- The part brings 2 kW at 13.56 MHz from the input jack of an RF matching box, through its sensor, to the tuning network. At 50 ohm that is 316 V and 6.3 A rms.
- All distances run inward from the panel's outer face, along the jack's axis.
- Jack: its body ends at 3 mm. Its centre contact, 3 mm across, ends at 11 mm and is soldered to the part.
- Sensor: a ring and a board with 14 mm holes, from 6 to 13.6 mm.
- Shield: a wall with a 23 mm hole at 66 mm. The line should be 50 ohm there.
- Support: an insulating post at 100 mm, with a 10.2 mm eye and an M4 set screw.
- Far end: at 155.5 mm a thin copper link is bolted on with an M6 screw. Tightening it must not twist the jack's contact.
- The part goes in from the front, already soldered to the jack.
- 300 a year; dry air.

A straight round rod suits this line, since it has to slide through every hole from the front. In a 23 mm hole, 50 ohm needs a ratio of 2.3, as 60 × ln 2.3 = 50. That makes the rod 10 mm across, which also suits the post's eye.

It is turned from copper and plated with 20 um of silver. At 13.56 MHz the skin depth is about 18 um, so most of the current runs in the silver.

The rod is 150.5 mm long, from 5 to 155.5 mm. Its front end has a cup, 3.1 mm across and 6 mm deep, which takes the jack's contact down to its tip. A 1.5 mm cross hole near the cup's floor lets air out and shows that solder has run in.

The other end is tapped M6, 12 mm deep. A 5 mm cross hole lies 20 mm from that end, clear of the thread. A pin through it takes the torque while the link is bolted on, so none reaches the soldered contact.

CAD program (build123d, mm):

```python
"""Feed rod. z = 0 is its front end, 5 mm inward from the panel's outer face; z runs inward."""

from build123d import *

EAST = (1, 0, 0)
CUT = Mode.SUBTRACT
THIN = 1.5
WALL_Y = 415
SOCKET_BACK = 11
LOAD_CAP = (73, 140)
POST_L = 75
MOUNT_T = 3
CAP_Y = WALL_Y - POST_L - MOUNT_T
LOAD_Y = CAP_Y - LOAD_CAP[1]
FEED_D = 10
FEED_CUP = (3.1, 6)
ROD_TAP = 12
TOMMY_D = 5
TOMMY_AT = 20
CUP_VENT = 1.5
LINK_RISE = 40
FEED_Y, FEED_END = SOCKET_BACK - FEED_CUP[1], LOAD_Y - THIN - LINK_RISE
FEED_L = FEED_END - FEED_Y


def sites(way, points):
    """Places whose z axis points the given way."""
    return [Plane(p, (0, way[0], 0) if way[0] else EAST, way).location for p in points]


def site(way, *point):
    return sites(way, [point])[0]


def disc(d, z0, z1, mode=Mode.ADD):
    with Locations((0, 0, (z0 + z1) / 2)):
        Cylinder(d / 2, abs(z1 - z0), mode=mode)


def cross_hole(d, z, way=EAST):
    with Locations(site(way, 0, 0, z)):
        Hole(d / 2)


with BuildPart() as rod:
    disc(FEED_D, 0, FEED_L)
    disc(FEED_CUP[0], 0, FEED_CUP[1], CUT)
    disc(6, FEED_L - ROD_TAP, FEED_L, CUT)
    cross_hole(CUP_VENT, FEED_CUP[1] - CUP_VENT)  # vents the cup and shows the solder
    cross_hole(TOMMY_D, FEED_L - TOMMY_AT)  # for a pin that keeps the screw's torque off the jack

result = rod.part
```
